Front end of a machine-tool servo motor. It bolts to the machine and holds the front bearing, shaft seal and brake. Datum: flange face, z rearward, y up. Angled patterns repeat every 90°.

- Machine: 174 mm square flange, four M12 on a 200 circle at 45°, spigot 114.3 h7 x 3.
- Seal: 106 x 8, from z -2.5.
- Bearing: 80 x 18, from z 13.5, kept by a 100 x 3 plate with four M4 on a 90 circle at 67.5°.
- Brake: 144 across, back at z 35, pilot 72 x 2.5, four M5 on a 131 circle at 22.5°.
- Stator: joint at z 82, register 158 x 11, four M6 x 90 from the front on a 171 circle at 67.5°.
- Connector at z 63.5, y 95: 25.4 square, M3 at 18.3 pitch, 16 opening.
- M8 eyebolt at z 21.5, x -52.
- Bearing load 5.9 kN across, 1.3 kN rearward; brake torque 52 N m.
- Coolant spray. 6,000 a year.

Thick bolt pads and a lug beside thin walls call for a casting fed by risers, so I choose A356, gravity die-cast, with a slide for the connector's seat. The flange is 10.5 mm thick, rising to 17 at the M12 bolts.

Spigot, seal bore, bearing seat and the brake's 72 mm pilot are all turned from the front, so they run true to each other. The bores step down from 106 to 80 to 72, which lets the bearing and its plate go in through the seal's bore. The 72 mm lip is the shoulder that takes the 1.3 kN. The plate's recess is 0.2 mm deeper than the bearing's face, so the plate clamps the bearing and not the casting. Across the seat, 5.9 kN over 80 x 18 mm is 4 MPa.

Eight ribs tie the bearing's hub to the outer wall. The M6 heads sink into 6.5 mm counterbores, clear of the machine's face. The outside is painted; flange face and spigot stay bare.

CAD program (build123d, mm):

```python
"""Front housing."""

import math
from build123d import *

FLANGE, FLANGE_R, FLANGE_T = 174, 15, 10.5
RIDGE = 7.5  # parting line round the flange
PAD_T, PAD_D, PAD_FOOT_D = 17, 32, 55  # bolt pads behind the flange
MOUNT_PCD, MOUNT_D = 200, 13.5  # four M12 bolts, as on the 174 flange of machine-tool servo motors
SPIGOT_D, SPIGOT_H = 114.3, 3
BODY = 170
HOUSING_L = 82
DRAFT, CORE_DRAFT, STOCK = 0.6, 1.2, 1.2  # gravity die castings: outside, inside, and machining stock
BOLT_R = 85.5  # all body screws lie in the corners of the octagon
TIE_ANGLE, SCREW_ANGLE = 22.5, 67.5  # first rib and brake screw; first flange screw and retainer screw
M6_CLEAR = 6.6
SINK_D, SINK_H, BULGE_D = 11, 6.5, 15.8  # counterbores of the flange screws
LUG_X, LUG_R, LUG_THREAD, LUG_DEPTH = 52, 10, 8, 17  # for M8 eyebolts to DIN 580 or JIS B 1168
LUG_SEAT_D, LUG_SEAT_Y, LUG_MOUTH_D = 21, 84.5, 9  # spot face for the eyebolt's collar on the front lug, and the threads' chamfer
FRONT_LUG_AT = 21.5
HEAD_ROOM_D = 25  # for the ISO 7089 washer of the M12 mounting bolt beside the lug
BLEND, EDGE_R = 2, 1  # round the feet of the pedestals, and on the edges of flange and lugs
SEAM_EDGE = 0.6  # chamfer round the flange face
EDGE_BREAK = 0.4  # what is left of a cast chamfer round the other faces that are cut
RIB_T = 4
ROOM_R = 78.8  # radius from which the depth of the connector's hole is set, cored and cut
REGISTER_D = 158
REGISTER_L = 11
BRAKE = dict(flange=25.4, pitch=18.3, barrel=15.9, high=14, rear=14, hole=16, top=95, at=63.5)  # 10SL-3P, 5/8-24 UNEF
RIB_W, RIB_TOP, PANEL_W, PANEL_L = 26, 86.5, 21, 36  # raised rib in front of the brake receptacle
SEAL_D, SEAL_W, SEAL_AT = 106, 8, -2.5
FRONT_BEARING, FRONT_BEARING_AT = (40, 80, 18), 13.5  # 6208
SHOULDER_AT = FRONT_BEARING_AT + FRONT_BEARING[2]
RETAINER_D = 100
RETAINER_R = 45
RETAINER_NIP = 0.2
CUP_AT = 35
CUP_D = 144
CUP_PILOT_D = 72
BRAKE_BOLT_R = 65.5
BASE = (Align.CENTER, Align.CENTER, Align.MIN)


def level(z):
    return Plane.XY.offset(z)


def facing_front(z):
    """A plane at z whose normal points toward the shaft."""
    return Plane((0, 0, z), x_dir=(1, 0, 0), z_dir=(0, 0, -1))


def on_top(y, z, x=0):
    """A plane at height y over the axis, whose normal points up."""
    return Plane((x, y, z), x_dir=(1, 0, 0), z_dir=(0, 1, 0))


def lean(height, angle):
    return height * math.tan(math.radians(angle))


def octagon(flats):
    with BuildSketch() as shape:
        RegularPolygon(flats / 2, 8, major_radius=False, rotation=22.5)
    return shape.sketch


def section(points, rounded=(), radius=1):
    """A half section (r, z) to revolve about z, with the corners of the listed points rounded."""
    with BuildSketch(Plane.XZ) as half:
        Polygon(*points, align=None)
        if rounded:
            fillet([v for v in half.vertices() if any(math.dist((v.X, v.Y), points[k]) < 1e-6 for k in rounded)], radius)
    return half.sketch


def pedestal(size, z, foot, stock=0.0, blend=0.0):
    """The square seat of a receptacle, blended into a flat that lies at the height foot."""
    top = size["top"] + stock
    side = size["flange"] + 1 + 2 * lean(size["top"] - foot, 1.5)
    with BuildPart() as seat:
        with BuildSketch(on_top(foot - 1, z)):
            RectangleRounded(side, side, 4)
        extrude(amount=top - foot + 1, taper=1.5)
        if stock:
            chamfer(seat.faces().sort_by(Axis.Y)[-1].edges(), stock + EDGE_BREAK)
        if blend:
            with BuildSketch(on_top(foot - 1, z)):
                RectangleRounded(side + 2 * blend + 0.2, side + 2 * blend + 0.2, 4.1 + blend)
            extrude(amount=0.6)
            fillet(seat.faces().filter_by(Axis.Y).sort_by(Axis.Y)[1].inner_wires()[0].edges(), blend)
    return seat.part


def cored_lead_hole(size, start=0):
    """The blind hole that the slide casts in a pedestal; the mill opens its floor."""
    r, floor = size["hole"] / 2 - STOCK, ROOM_R + 3
    with BuildPart() as hole:
        with Locations(on_top(floor, size["at"] - start)):
            Cone(r - lean(size["top"] - floor, 3), r, size["top"] + STOCK - floor, align=BASE)
    return hole.part


def receptacle_screws(size):
    return GridLocations(size["pitch"], size["pitch"], 2, 2)


def tapped(d, depth):
    """A blind thread, down from the current places, with the drilled room under it."""
    core = TAP_DRILL[d] / 2
    drilled = depth + 2 * PITCH[d]
    with BuildPart() as hole:
        revolve(section([(0, 1), (d / 2, 1), (d / 2, -depth), (core, -depth), (core, -drilled), (0, -drilled - lean(core, 20))]), Axis.Z)
    return hole.part


def lug_thread():
    with BuildPart() as hole:
        add(tapped(LUG_THREAD, LUG_DEPTH))
        Cone(0, LUG_MOUTH_D / 2, LUG_MOUTH_D / 2, align=(Align.CENTER, Align.CENTER, Align.MAX))
    return hole.part


PITCH = {3: 0.5, 4: 0.7, 5: 0.8, 6: 1, 8: 1.25}
TAP_DRILL = {3: 2.5, 4: 3.3, 5: 4.2, 6: 5, 8: 6.8}
TAP_DEPTH = {3: 8, 4: 11.5, 5: 14.5, 6: 16.5}
HOUSING_ROOM_R, HOUSING_FLOOR, HOUSING_WEB, HOUSING_HUB_R, HOUSING_RIB_Z = 77.8, 6.5, 19.5, 46, 31
RECESS_R = RETAINER_D / 2 + 0.5
RECESS_Z = FRONT_BEARING_AT + RETAINER_NIP


def front_housing_casting():
    back, seat = HOUSING_L + STOCK, CUP_AT + STOCK
    seal, race, lip = SEAL_D / 2 - STOCK, FRONT_BEARING[1] / 2 - STOCK, CUP_PILOT_D / 2 - STOCK
    with BuildPart() as casting:
        # flange with its four bolt pads
        with BuildSketch(level(RIDGE)) as outline:
            RectangleRounded(FLANGE, FLANGE, FLANGE_R)
        extrude(amount=FLANGE_T - RIDGE, taper=2)
        fillet(casting.faces().sort_by(Axis.Z)[-1].edges(), EDGE_R)
        with BuildPart():
            extrude(outline.sketch, amount=PAD_T - RIDGE, taper=2)
            with Locations(level(FLANGE_T - EDGE_R)), PolarLocations(MOUNT_PCD / 2, 4, 45):
                Cone(PAD_FOOT_D / 2, PAD_D / 2, PAD_T - FLANGE_T + EDGE_R, align=BASE, mode=Mode.INTERSECT)
        extrude(outline.sketch, amount=-RIDGE - STOCK, taper=9)
        chamfer(casting.faces().sort_by(Axis.Z)[0].edges(), STOCK + SEAM_EDGE)
        with BuildPart() as bulges:
            with Locations(facing_front(RIDGE)), PolarLocations(BOLT_R, 4, -SCREW_ANGLE):
                Cone(BULGE_D / 2, BULGE_D / 2 - lean(RIDGE + STOCK, 1.5), RIDGE + STOCK, align=BASE)
            chamfer(bulges.edges().group_by(Axis.Z)[0], STOCK + EDGE_BREAK)
        with Locations(facing_front(STOCK)):
            Cone(SPIGOT_D / 2 + STOCK + 0.2, SPIGOT_D / 2 + STOCK, SPIGOT_H + 2 * STOCK, align=BASE)
        # octagonal body with the lifting lug
        with BuildSketch(level(RIDGE)):
            add(octagon(BODY))
        extrude(amount=back - RIDGE, taper=DRAFT)
        chamfer(casting.faces().sort_by(Axis.Z)[-1].edges(), STOCK + EDGE_BREAK)
        with BuildPart() as lug:
            with BuildSketch(level(RIDGE)):
                Rectangle(BODY, BODY)
            extrude(amount=HOUSING_L / 2, taper=DRAFT)
            with BuildSketch(Plane.XZ.offset(-BODY / 2)) as plan:
                edge, end = -LUG_X - LUG_R, FRONT_LUG_AT + LUG_R
                Polygon((edge - 0.6, RIDGE), (-LUG_X / 2, RIDGE), (-LUG_X / 2, end), (edge + 0.2, end), align=None)
                fillet(plan.vertices().group_by(Axis.Y)[-1].sort_by(Axis.X)[0], LUG_R)
            extrude(amount=BODY / 5, mode=Mode.INTERSECT)
            fillet([e for e in lug.faces().sort_by(Axis.Y)[-1].edges() if e.center().Z > RIDGE + 1 and e.center().X < -LUG_X / 2 - 1], EDGE_R)
        with Locations(level(PAD_T)), PolarLocations(MOUNT_PCD / 2, 1, 135):
            Cone(HEAD_ROOM_D / 2, HEAD_ROOM_D / 2 + lean(FRONT_LUG_AT, 1.5), FRONT_LUG_AT, align=BASE, mode=Mode.SUBTRACT)
        # rib with its sunk panel, and the pedestal of the brake receptacle
        with BuildPart() as rib:
            with BuildSketch(on_top(BODY / 2 - 2, (RIDGE + BRAKE["at"]) / 2)):
                Rectangle(RIB_W, BRAKE["at"] - RIDGE)
            extrude(amount=RIB_TOP - BODY / 2 + 2, taper=3)
            fillet(rib.faces().sort_by(Axis.Y)[-1].edges().filter_by(Axis.Z), EDGE_R)
        with BuildSketch(on_top(RIB_TOP, FLANGE_T + 0.5 + PANEL_L / 2)):
            RectangleRounded(PANEL_W, PANEL_L, 1.5)
        extrude(amount=BODY / 2 - RIB_TOP, taper=5, mode=Mode.SUBTRACT)
        add(pedestal(BRAKE, BRAKE["at"], BODY / 2 - 0.5, STOCK, BLEND))
        add(cored_lead_hole(BRAKE), mode=Mode.SUBTRACT)
        # the room for the brake, and the cored seats of seal and bearing
        revolve(section([(0, back), (HOUSING_ROOM_R, back), (HOUSING_ROOM_R - lean(back, CORE_DRAFT), HOUSING_FLOOR), (SEAL_D / 2 + 5.7, HOUSING_FLOOR),
                         (SEAL_D / 2 + 4, HOUSING_WEB), (HOUSING_HUB_R + 0.7, HOUSING_WEB), (HOUSING_HUB_R, seat), (lip, seat),
                         (lip - 0.4, SHOULDER_AT - STOCK), (0, SHOULDER_AT - STOCK)], (2, 3, 4, 5), 2), Axis.Z, mode=Mode.SUBTRACT)
        step = SEAL_AT + SEAL_W - STOCK
        revolve(section([(0, -SPIGOT_H - STOCK), (seal + 0.2, -SPIGOT_H - STOCK), (seal - 0.3, step), (RECESS_R - STOCK + 0.2, step),
                         (RECESS_R - STOCK - 0.3, RECESS_Z - STOCK), (race + 0.2, RECESS_Z - STOCK), (race - 0.5, SHOULDER_AT - STOCK),
                         (0, SHOULDER_AT - STOCK)], (4, 6), 1), Axis.Z, mode=Mode.SUBTRACT)
        # ribs, and bosses for the brake and the retainer
        with BuildPart():
            with BuildSketch(level(HOUSING_FLOOR - 1)):
                with PolarLocations((HOUSING_HUB_R + HOUSING_ROOM_R) / 2, 8, TIE_ANGLE):
                    Rectangle(HOUSING_ROOM_R - HOUSING_HUB_R + 4, RIB_T + 1)
            extrude(amount=HOUSING_RIB_Z - HOUSING_FLOOR + 1, taper=2)
            with Locations(level(HOUSING_FLOOR - 1)), PolarLocations(BRAKE_BOLT_R, 4, TIE_ANGLE):
                Cone(6.5, 5.4, seat - HOUSING_FLOOR + 1, align=BASE)
            with Locations(level(HOUSING_WEB - 1)), PolarLocations(RETAINER_R + 0.5, 4, SCREW_ANGLE):
                Cone(5, 4.4, HOUSING_RIB_Z - HOUSING_WEB + 1, align=BASE)
            Cylinder(SEAL_D / 2 + 1, RECESS_Z + 2, align=BASE, mode=Mode.SUBTRACT)
        # cored leads of the mounting holes
        with Locations(level(RIDGE), facing_front(RIDGE)), PolarLocations(MOUNT_PCD / 2, 4, 45):
            Cone(3.7, 4.2, PAD_T - RIDGE, align=BASE, mode=Mode.SUBTRACT)
    return casting.part


def housing_front_bore():
    """The turned profile (r, z) from the spigot's face inward."""
    seal, race, lip, step = SEAL_D / 2, FRONT_BEARING[1] / 2, CUP_PILOT_D / 2, SEAL_AT + SEAL_W
    return [(seal + 0.5, -SPIGOT_H), (seal, -SPIGOT_H + 1), (seal, step), (RECESS_R, step), (RECESS_R, RECESS_Z), (race + 0.7, RECESS_Z),
            (race, RECESS_Z + 0.7), (race, SHOULDER_AT), (lip, SHOULDER_AT), (lip, CUP_AT + 2)]


def housing_rear_bore():
    r, floor = REGISTER_D / 2, HOUSING_L - REGISTER_L - 0.5
    return [(r + 0.7, HOUSING_L), (r, HOUSING_L - 1.5), (r, floor), (HOUSING_ROOM_R - 1, floor)]


def receptacle_seat(size, z):
    """What is cut from a cast pedestal: its face, its opening and four threads."""
    with BuildPart() as cut:
        with Locations(on_top(size["top"], z)):
            Box(size["flange"] + 6, size["flange"] + 6, 2, align=BASE)
            Cylinder(size["hole"] / 2, 2 * (size["top"] - ROOM_R + 5))
            with receptacle_screws(size):
                add(tapped(3, TAP_DEPTH[3]))
    return cut.part


with BuildPart() as housing:
    add(front_housing_casting())
    # flange face, spigot, seal bore and bearing seat
    r = SPIGOT_D / 2
    revolve(section([(0, -SPIGOT_H - 2), (FLANGE, -SPIGOT_H - 2), (FLANGE, 0), (r, 0), (r, -SPIGOT_H + 0.5), (r - 0.5, -SPIGOT_H),
                     *housing_front_bore(), (0, CUP_AT + 2)]), Axis.Z, mode=Mode.SUBTRACT)
    # rear face, register and seat of the brake
    revolve(section([(0, HOUSING_L + 2), (FLANGE, HOUSING_L + 2), (FLANGE, HOUSING_L), *housing_rear_bore(),
                     (CUP_D / 2 + 1, housing_rear_bore()[-1][1]), (CUP_D / 2 + 1, CUP_AT), (0, CUP_AT)]), Axis.Z, mode=Mode.SUBTRACT)
    with Locations(facing_front(0)):
        with PolarLocations(MOUNT_PCD / 2, 4, 45):
            CounterSinkHole(MOUNT_D / 2, MOUNT_D / 2 + EDGE_BREAK, PAD_T + 1, 90)
        with PolarLocations(BOLT_R, 4, -SCREW_ANGLE):
            CounterBoreHole(M6_CLEAR / 2, SINK_D / 2, SINK_H, HOUSING_L + 1)
            CounterSinkHole(SINK_D / 2, SINK_D / 2 + EDGE_BREAK, SINK_H, 90)
    with Locations(level(PAD_T)), PolarLocations(MOUNT_PCD / 2, 4, 45):
        Cone(0, MOUNT_D / 2 + EDGE_BREAK, MOUNT_D / 2 + EDGE_BREAK, align=(Align.CENTER, Align.CENTER, Align.MAX), mode=Mode.SUBTRACT)
    with Locations(facing_front(RECESS_Z)), PolarLocations(RETAINER_R, 4, -SCREW_ANGLE):
        add(tapped(4, TAP_DEPTH[4]), mode=Mode.SUBTRACT)
    with Locations(level(CUP_AT)), PolarLocations(BRAKE_BOLT_R, 4, TIE_ANGLE):
        add(tapped(5, TAP_DEPTH[5]), mode=Mode.SUBTRACT)
    add(receptacle_seat(BRAKE, BRAKE["at"]), mode=Mode.SUBTRACT)
    with Locations(on_top(LUG_SEAT_Y, FRONT_LUG_AT, -LUG_X)):
        Cylinder(LUG_SEAT_D / 2, LUG_R, align=BASE, mode=Mode.SUBTRACT)
        add(lug_thread(), mode=Mode.SUBTRACT)

result = housing.part
```
